Inside an elevator gearbox, this shaft receives 2,500 Nm at 160 rpm from one helical wheel and drives the output wheel at 44.5 rpm, in either direction. Along its axis from the middle of the box, the driving wheel (left-hand 12.8° helix, 125 mm pitch radius, 70 mm bore, 20 × 12 × 50 mm key) sits from −82 to −22 mm, a loose 10 mm spacer follows it to −92 mm, taper roller bearings 65 × 120 × 41 mm have the backs of their cones at ±92 mm, and covers close the space at ±146 mm. The output wheel, on an axis 200 mm away, has 61 teeth of module 5, a right-hand 12.8° helix, a shift of −0.3 and a 90 mm face centred at +37 mm; we need 300 shafts a year, and our works hobs teeth but cannot grind them.

The speeds call for 61 × 44.5 / 160 = 17 teeth. Their root circle is only 77.7 mm across, so a loose pinion on a 70 mm seat would have less than 4 mm under its teeth. I therefore hob the pinion in the shaft.

The tooth force is 2,500 / 0.0436 = 57 kN, so the shaft is turned from 20MnCr5 and carburised, and its flanks go out for grinding. Hobbing and grinding both hold the shaft between centres, which would find no seat in plain ends, so each end has a 60° centre hole, DIN 332 A 6.3, which is 13.2 mm across at its mouth. Shoulders of 77 mm, just under the root circle, let hob and grinding wheel run out. The pinion is 96 mm wide and overlaps its wheel by 3 mm at each end.

A left-hand pinion makes its 13 kN thrust oppose the driving wheel's 4.6 kN, in either direction.

The wheel is pressed on with 0.09 mm of interference and keyed. Its seat stops 2 mm short of the wheel's outer face, so the spacer bears on the wheel. On the 62.5 mm left beside the keyway, 16 × 2,500,000 / (π × 62.5³) = 52 N/mm².

The model, in FreeCAD:

```python
"""Second pinion shaft."""

import math
import FreeCAD as App
import Part
from FreeCAD import Vector

FIRST_X = 132
SECOND_X = FIRST_X + 160
OUTPUT_X = SECOND_X + 200
BEARING_BORE, BEARING_WIDTH = 65, 41  # 33213
CONE_Y = 92  # backs of the cones
PRESSURE_ANGLE, SHIFT = 20, 0.3  # pinions are shifted out and wheels in
GROUND_BACKLASH = 0.22
PINION, WHEEL = 17, 61  # teeth of both helical stages
SECOND_FACE = 60
SECOND_Y = -52
FINAL_MODULE, FINAL_FACE, FINAL_Y = 5, 90, 37
FINAL_HAND = -1
PINION_EXTRA = 6  # pinions are so much wider than their wheels
HELIX = math.degrees(math.acos((PINION + WHEEL) * FINAL_MODULE / 2 / (OUTPUT_X - SECOND_X)))
HUB_Y = 82
SECOND_SEAT = 70
WHEEL_FIT = 0.09  # interference in the hubs, which carries the rated torque without the keys
CONE_FIT = 0.02
KEY_FIT = 0.03
HUB_LEAD = (0.5, 3)  # height and length of the taper that leads a wheel onto its seat
KEY_WIDTH, KEY_HEIGHT, KEY_LENGTH, KEY_SHAFT = 20, 12, 50, 7.5
KEY_CORNER = 0.5
CENTRE_DRILL, CENTRE_MOUTH, CENTRE_DEPTH = 6.3, 13.2, 11.5  # DIN 332 A 6.3: the shaft is hobbed and ground between centres


def outline(*corners):
    """A face in the XZ plane through (x, z) corners; a third number is the radius of that corner, which is square."""
    points = [Vector(c[0], 0, c[1]) for c in corners]
    edges, last = [], points[-1]
    for k, (point, corner) in enumerate(zip(points, corners)):
        if len(corner) > 2:
            radius = corner[2]
            before = (points[k - 1] - point).normalize()
            after = (points[k + 1] - point).normalize()
            start, end = point + before * radius, point + after * radius
            middle = point + (before + after) * (radius * (1 - math.sqrt(0.5)))
            edges += [Part.makeLine(last, start), Part.Arc(start, middle, end).toShape()]
            last = end
        else:
            edges.append(Part.makeLine(last, point))
            last = point
    return Part.Face(Part.Wire(edges))


def turned(corners):
    """The solid that (radius, z) corners sweep about z."""
    return outline(*corners).revolve(Vector(0, 0, 0), Vector(0, 0, 1), 360)


def tooth_gap(radius, width, depth, height, corner, pressure=PRESSURE_ANGLE, helix=0):
    """(radius, angle) along one side of the gap that a rack's tooth generates, from the root up. The tooth is `width`
    wide at the pitch line, reaches `depth` below it and `height` above it, and has its tip rounded by `corner`."""
    alpha, stretch = math.radians(pressure), 1 / math.cos(math.radians(helix))
    u, v = width / 2 + (corner - depth) * math.tan(alpha) - corner / math.cos(alpha), corner - depth
    rack = [(u + corner * math.cos(a), v - corner * math.sin(a), a) for a in (alpha + (math.pi / 2 - alpha) * f for f in (1, 0.5, 0.25, 0.1))]
    low = v - corner * math.sin(alpha)
    rack += [(width / 2 + h * math.tan(alpha), h, alpha) for h in (low + (height - low) * k / 7 for k in range(8))]
    side = []
    for across, h, normal in rack:
        contact = -h / math.tan(normal) / stretch  # where the normal passes through the pitch point
        side.append((math.hypot(contact, radius + h), math.atan2(contact, radius + h) + (across * stretch - contact) / radius))
    return side


def spline(points):
    curve = Part.BSplineCurve()
    curve.interpolate(points)
    return curve.toShape()


def gap_wire(side, place):
    """The closed outline of a gap; place(radius, angle) gives each point."""
    left, right = [place(r, -a) for r, a in side], [place(r, a) for r, a in side]
    return Part.Wire([spline(left), Part.makeLine(left[-1], right[-1]), spline(right[::-1]), Part.makeLine(right[0], left[0])])


def pitch_radius(module, teeth):
    return module * teeth / 2 / math.cos(math.radians(HELIX))


def tip_radius(module, teeth):
    return pitch_radius(module, teeth) + module * (1 + SHIFT)


def helical_gaps(module, teeth, hand, middle, width):
    """The gaps of a helical pinion about z, one of them on +x at `middle`; hand 1 is right."""
    radius = pitch_radius(module, teeth)
    gap = module * (math.pi / 2 - 2 * SHIFT * math.tan(math.radians(PRESSURE_ANGLE))) + GROUND_BACKLASH
    side = tooth_gap(radius, gap, module * (1.25 - SHIFT), module * (1.3 + SHIFT), 0.3 * module, helix=HELIX)
    length = width + 2
    twist = hand * length * math.tan(math.radians(HELIX)) / radius
    start = gap_wire(side, lambda r, a: Vector(r * math.cos(a - twist / 2), r * math.sin(a - twist / 2), 0))

    # a straight sweep, turned by a helix on the pitch cylinder
    spine = Part.makePolygon([Vector(0, 0, 0), Vector(0, 0, length)])
    helix = Part.makeHelix(2 * math.pi * length / abs(twist), length, radius, 0, twist < 0)
    pipe = Part.BRepOffsetAPI.MakePipeShell(spine)
    pipe.setAuxiliarySpine(helix, True, False)
    pipe.add(start)
    pipe.build()
    pipe.makeSolid()
    one = pipe.shape()
    one.translate(Vector(0, 0, middle - length / 2))
    return [one.rotated(Vector(0, 0, 0), Vector(0, 0, 1), 360 * k / teeth) for k in range(teeth)]


LEADS = {SECOND_SEAT + WHEEL_FIT: HUB_LEAD}


def stepped(start, steps):
    """The section of a shaft along z from its (diameter, end) steps: edges chamfered, shoulders rounded."""
    corners, z0 = [(0, start)], start
    for k, (d, z1) in enumerate(steps):
        before, after = steps[k - 1][0] if k else 0, steps[k + 1][0] if k + 1 < len(steps) else 0
        for other, z, way in ((before, z0, 1), (after, z1, -1)):
            high, long = LEADS.get(d, (1.5, 1.5) if d - other > 14 else (0.5, 0.5))
            corners += [(d / 2, z, min(1, (other - d) / 6))] if other > d else [(d / 2 - high, z), (d / 2, z + way * long)][::way]
        z0 = z1
    return corners + [(0, z0)]


def centred(corners):
    """A shaft's section with a 60 degree centre hole in each end."""
    start, end = corners[0][1], corners[-1][1]
    r, mouth, slope = CENTRE_DRILL / 2, CENTRE_MOUTH / 2, math.tan(math.radians(30))
    hole = [(0, CENTRE_DEPTH + r * slope), (r, CENTRE_DEPTH), (r, (mouth - r) / slope), (mouth, 0)]
    return [(u, start + v) for u, v in hole] + corners[1:-1] + [(u, end - v) for u, v in hole[::-1]]


def keyway_of(floor, middle):
    """The keyway on the +x side of a shaft, with its floor at x = floor."""
    r = (KEY_WIDTH - KEY_FIT) / 2
    low, high = middle - KEY_LENGTH / 2 + r, middle + KEY_LENGTH / 2 - r
    a, b = Vector(floor, r, low), Vector(floor, r, high)
    c, d = Vector(floor, -r, high), Vector(floor, -r, low)
    slot = Part.Wire([
        Part.makeLine(a, b),
        Part.Arc(b, Vector(floor, 0, high + r), c).toShape(),
        Part.makeLine(c, d),
        Part.Arc(d, Vector(floor, 0, low - r), a).toShape(),
    ])
    keyway = Part.Face(slot).extrude(Vector(KEY_HEIGHT, 0, 0))
    return keyway.makeFillet(KEY_CORNER, [e for e in keyway.Edges if e.CenterOfMass.x < floor + 0.01])


FINAL_ENDS = [FINAL_Y + way * (FINAL_FACE + PINION_EXTRA) / 2 for way in (-1, 1)]
SHAFT_END = CONE_Y + BEARING_WIDTH + 2
SECOND_STEPS = [(BEARING_BORE + CONE_FIT, 2 - HUB_Y), (SECOND_SEAT + WHEEL_FIT, SECOND_Y + SECOND_FACE / 2), (77, FINAL_ENDS[0]),
                (2 * tip_radius(FINAL_MODULE, PINION), FINAL_ENDS[1]), (77, CONE_Y), (BEARING_BORE + CONE_FIT, SHAFT_END)]
corners = centred(stepped(-SHAFT_END, SECOND_STEPS))
gaps = helical_gaps(FINAL_MODULE, PINION, FINAL_HAND, FINAL_Y, FINAL_FACE + PINION_EXTRA)
keyway = keyway_of(SECOND_SEAT / 2 - KEY_SHAFT, SECOND_Y + 1)

body = turned(corners)
body = body.cut(gaps)
body = body.cut(keyway)

result = body
Part.show(result)
```
